Two hydraulic shock absorbers end the swing of a twin-piston pneumatic drive. This cap carries them and closes that end of the body. Datum: joint face x = 0, outward +x, centre of the body's end y = z = 0.

- Bores of 25 mm at y ±16.2; pistons come to 4.2 mm inside the joint.
- Absorbers: M16 × 1, on the bore axes, adjustable lengthwise, each locked outside on a 25 mm sealing washer.
- Air arrives from 3 mm passages at y ±21.5, z −15.6, and must reach the bore on the same side.
- Body: M5 threads at y ±29, z ±13.5; a 3.5 mm pin hole at z 14; outline 40 high, 66.4 wide at top and bottom, 72.6 at the shoulders.
- Switch slots beyond y ±31.5, z within ±8.15, stay open.
- Loads: 10 bar; one absorber takes 15 J over 12 mm, 1.25 kN on average.
- One per drive, 1,200 a year.

The stop force goes straight from absorber to cap, so the thread should be long. It runs through the 10.5 mm plate and the 4 mm spigot, 14.5 mm in all, which also leaves plenty of thread at every setting.

That fills most of each spigot, and the air still has to get past. A drilling from below at y ±21.5 meets the passage and rises to z −8.2. From there a 2 mm hole leads out through the spigot's face, between the absorber's thread and the O-ring groove. About 0.75 mm of metal remains on either side. I accept that, because the same chamber's pressure stands on both sides of these walls. A pressed ball closes the drilling at the bottom.

Milled 6061 bar, anodised, suits a part made mostly of holes and threads. The 24.9 mm spigots centre it in the bores, four M5 screws with sunk heads hold it, and an off-centre pin sets which way up it goes. Notches 16.8 mm high keep the switch slots clear.

The part in OpenSCAD (millimetres):

```openscad
// Absorber cap.

$fn = 96;

BORE_Y = 16.2;
BODY_H = 40;
TOP_W = 66.4;
SHOULDER_W = 72.6;
CORNER_R = 1;
PASSAGE_Y = 21.5;
PASSAGE_Z = -15.6;
CAP_SCREWS = [for (y = [-29, 29], z = [-13.5, 13.5]) [y, z]];
KEY_Z = 14;
KEY_TIGHT_D = 2.97;
KEY_SEAT = 3.5;
LEAD = 0.3;  // chamfer at the mouth of a fit
CAP_T = 10.5;
CAP_INSET = 0.2;
NOTCH_Y = 31.3;
NOTCH_H = 16.8;
CAP_H = BODY_H - 2 * CAP_INSET;
CAP_HEAD_D = 9.5;
CAP_HEAD = 5.3;
SPIGOT_D = 24.9;
SPIGOT_L = 4;
SPIGOT_GROOVE_D = 23;
SPIGOT_GROOVE_W = 1.6;
SPIGOT_GROOVE_X = -2.2;
PASSAGE_SEAT_D = 5.5;
PASSAGE_SEAT = 0.75;
AIRWAY = 2;
PLUGGED_D = 2.92;
PLUGGED_SINK_D = 4.2;
INNER_X = 3.3;
FAR_LINK_Z = -8.2;  // mouth of the passage in the absorber cap's spigot
ABSORBER_D = 16;
SCREW_CLEARANCE_D = 5.5;
PAST = 0.3;
CAP_FOOT = -CAP_H / 2;
EPS = 0.01;

function point_length(d) = d / 2 / tan(59);

// Cutters start at the origin and go up along z.
module plain(d, depth) {
    translate([0, 0, -EPS]) cylinder(d = d, h = depth + EPS);
}

module through(d, depth) {
    plain(d, depth + EPS);
}

module drilled(d, depth) {
    rotate_extrude()
        polygon([[0, -EPS], [d / 2, -EPS], [d / 2, depth], [0, depth + point_length(d)]]);
}

// 45 degree chamfer at the mouth of a hole.
module mouth(d, lead) {
    translate([0, 0, -EPS])
        cylinder(d1 = d + 2 * (lead + EPS), d2 = d - 2 * EPS, h = lead + 2 * EPS);
}

module recess(d, depth, lead = LEAD) {
    plain(d, depth);
    mouth(d, lead);
}

// The body's outline, a little smaller, with one notch a side that lets the switches into their slots.
module cap_section() {
    wide = SHOULDER_W / 2 - CAP_INSET;
    top = TOP_W / 2 - CAP_INSET;
    // The sloping sides run on to a tip inside the notch.
    tip = top + (wide - top) * CAP_H / (CAP_H - NOTCH_H);
    difference() {
        offset(r = CORNER_R) offset(delta = -CORNER_R)
            polygon([
                [top, -CAP_H / 2], [tip, 0], [top, CAP_H / 2],
                [-top, CAP_H / 2], [-tip, 0], [-top, -CAP_H / 2]
            ]);
        for (side = [0, 1]) mirror([side, 0])
            translate([NOTCH_Y, -NOTCH_H / 2]) square([tip - NOTCH_Y + 1, NOTCH_H]);
    }
}

module spigot() {
    r = SPIGOT_D / 2;
    groove_r = SPIGOT_GROOVE_D / 2;
    low = SPIGOT_GROOVE_X - SPIGOT_GROOVE_W / 2;
    high = SPIGOT_GROOVE_X + SPIGOT_GROOVE_W / 2;
    rotate_extrude()
        polygon([
            [0, -SPIGOT_L], [r - LEAD, -SPIGOT_L], [r, LEAD - SPIGOT_L],
            [r, low], [groove_r, low], [groove_r, high], [r, high],
            [r, EPS], [0, EPS]
        ]);
}

// The cap before its absorber threads and airways: two sealed spigots, four screw holes, and the seats of the passage seals and the key pin.
module cap_blank() {
    difference() {
        union() {
            rotate([90, 0, 90]) linear_extrude(CAP_T) cap_section();
            for (y = [-BORE_Y, BORE_Y])
                translate([0, y, 0]) rotate([0, 90, 0]) spigot();
        }
        for (p = CAP_SCREWS)
            translate([CAP_T, p[0], p[1]]) rotate([0, -90, 0]) {
                plain(CAP_HEAD_D, CAP_HEAD);
                through(SCREW_CLEARANCE_D, CAP_T);
            }
        for (y = [-PASSAGE_Y, PASSAGE_Y])
            translate([0, y, PASSAGE_Z]) rotate([0, 90, 0]) plain(PASSAGE_SEAT_D, PASSAGE_SEAT);
        translate([0, 0, KEY_Z]) rotate([0, 90, 0]) recess(KEY_TIGHT_D, KEY_SEAT);
    }
}

module airways() {
    for (y = [-PASSAGE_Y, PASSAGE_Y]) {
        translate([INNER_X, y, CAP_FOOT]) {
            drilled(PLUGGED_D, FAR_LINK_Z - CAP_FOOT + PAST);
            mouth(PLUGGED_D, (PLUGGED_SINK_D - PLUGGED_D) / 2);
        }
        for (link = [[-SPIGOT_L, FAR_LINK_Z], [0, PASSAGE_Z]])
            translate([link[0], y, link[1]]) rotate([0, 90, 0])
                drilled(AIRWAY, INNER_X + PAST - link[0]);
    }
}

difference() {
    cap_blank();
    for (y = [-BORE_Y, BORE_Y])
        translate([CAP_T, y, 0]) rotate([0, -90, 0])
            through(ABSORBER_D, CAP_T + SPIGOT_L);  // M16 x 1
    airways();
}
```
